Two steel plates clamp a pack of busbars. This part runs along the pack's upper edge, another along the lower, and ties the pack to the outer shell. Zero: mid-length, the front plate's inner face, and the top of the soft pads on the pack.

- The back plate is at y 46, or 44.3 with a thin pack. The plates must close on the bars first.
- M6 clamp bolts cross at z 13, x ±50 to ±950 every 100, ±1,015 and ±1,080.
- More at x 0 and ±980 earth it to the front plate.
- M6 side bolts cross at z 19, x ±100 to ±900 every 200, and ±1,045, with 14 mm spacers inside and out, earthing the shell.
- In a fire the shell grows 8.2 mm at x ±1,045; x ±100 stays fixed.
- A 13.5 mm ceramic peg enters at x 0, y 26.
- End blocks are welded on at x ±1,103.
- Upright, four middle bolts carry the 160 kg core.
- Yearly need: 2,000.

Bolts cross just above the pack, and the pads below need a flat face to press on. A U-channel with its back on the pads and its legs pointing away gives both.

It is 44 mm wide, less than the thinnest pack, so the plates always reach the bars first.

The two side bolts nearest the middle pass through round 6.6 mm holes and fix the core lengthwise. The other ten have slots 24.6 mm long, which allow 9 mm each way against the 8.2 mm of growth. Upright, a fixed bolt bears on two 2 mm legs with 160 × 9.81 / 4 / (2 × 6 × 2) = 16 MPa.

The 30 mm legs reach 4 mm past the spacers. A 14 mm hole takes the peg.

The channel is laser-cut and bent from 2 mm S355, and fire-coated once the end blocks are welded on. The legs are masked, because paint there would break the earth path.

CAD program (build123d, mm):

```python
"""Core channel. Here y 0 is the middle of its width, 22 behind the front plate's inner face; x and z are the brief's."""

from build123d import *

BAR_T = 6
BAR_H = 150
WRAP_T = 1  # ten layers of mica tape
SIDE_MICA_T, EDGE_MICA_T = 4, 3
PAD_ROOM = 2
STACK_PITCH = BAR_T + 2 * WRAP_T
LIVE_W, LIVE_Y = 4 * STACK_PITCH, STACK_PITCH / 2  # the four taped bars and their middle
STACK_FRONT = LIVE_Y - LIVE_W / 2 - SIDE_MICA_T - BAR_T
PEG_HOLE = 14
CORE = CORE_T, CORE_R = 2, 3
CORE_H = BAR_H + 2 * (WRAP_T + EDGE_MICA_T + PAD_ROOM)
CHANNEL_W, CHANNEL_H = -2 * STACK_FRONT, 30
LINING_L = 2200
FIRE_GROWTH = 9  # of each half of the shell, 650 K hotter than the core
SEAL_LIP = 3
CHANNEL_L = LINING_L + 2 * SEAL_LIP
HOLE = 6.6
PITCH = 200
ROW_X = [PITCH * i for i in range(-5, 6)]
SIDE_END_X = 1045
SIDE_BOLT_X = [-SIDE_END_X, *[x + PITCH / 2 for x in ROW_X[:-1]], SIDE_END_X]
SIDE_BOLT_Z = 100
SLIDING_X = [x for x in SIDE_BOLT_X if abs(x) > PITCH]  # in slots; the middle side bolts fix the core
SLOT_L = HOLE + 2 * FIRE_GROWTH
CLAMP_Z, CLAMP_ROW, END_CLAMPS = 94, range(-950, 951, 100), (1015, 1080)
CLAMP_X = [*CLAMP_ROW, *END_CLAMPS, *[-x for x in END_CLAMPS]]
BOND_X = (-980, 0, 980)  # here earth bar and channels are bolted to the front plate


def folded(sheet, *corners):
    """Section of a bent sheet, from the corners of its outside taken anticlockwise."""
    thickness, radius = sheet
    with BuildSketch() as section:
        with BuildLine():
            FilletPolyline(*corners, radius=radius + thickness)
            offset(amount=thickness, side=Side.LEFT)
        make_face()
    return section.sketch


def channel(sheet, width, depth):
    """U section with its back on the sketch's x axis."""
    return folded(sheet, (-width / 2, depth), (-width / 2, 0), (width / 2, 0), (width / 2, depth))


with BuildPart() as trough:
    with BuildSketch(Plane.YZ):
        add(channel(CORE, CHANNEL_W, CHANNEL_H))
    extrude(amount=CHANNEL_L / 2, both=True)
    with Locations(Plane.XZ), Locations([(x, CLAMP_Z - CORE_H / 2) for x in (*CLAMP_X, *BOND_X)]):
        Hole(HOLE / 2)
    with BuildSketch(Plane.XZ), Locations((0, SIDE_BOLT_Z - CORE_H / 2)):
        with Locations([(x, 0) for x in SIDE_BOLT_X if x not in SLIDING_X]):
            Circle(HOLE / 2)
        with Locations([(x, 0) for x in SLIDING_X]):
            SlotOverall(SLOT_L, HOLE)
    extrude(amount=CHANNEL_W, both=True, mode=Mode.SUBTRACT)
    with Locations((0, LIVE_Y)):
        Hole(PEG_HOLE / 2)

result = trough.part
```
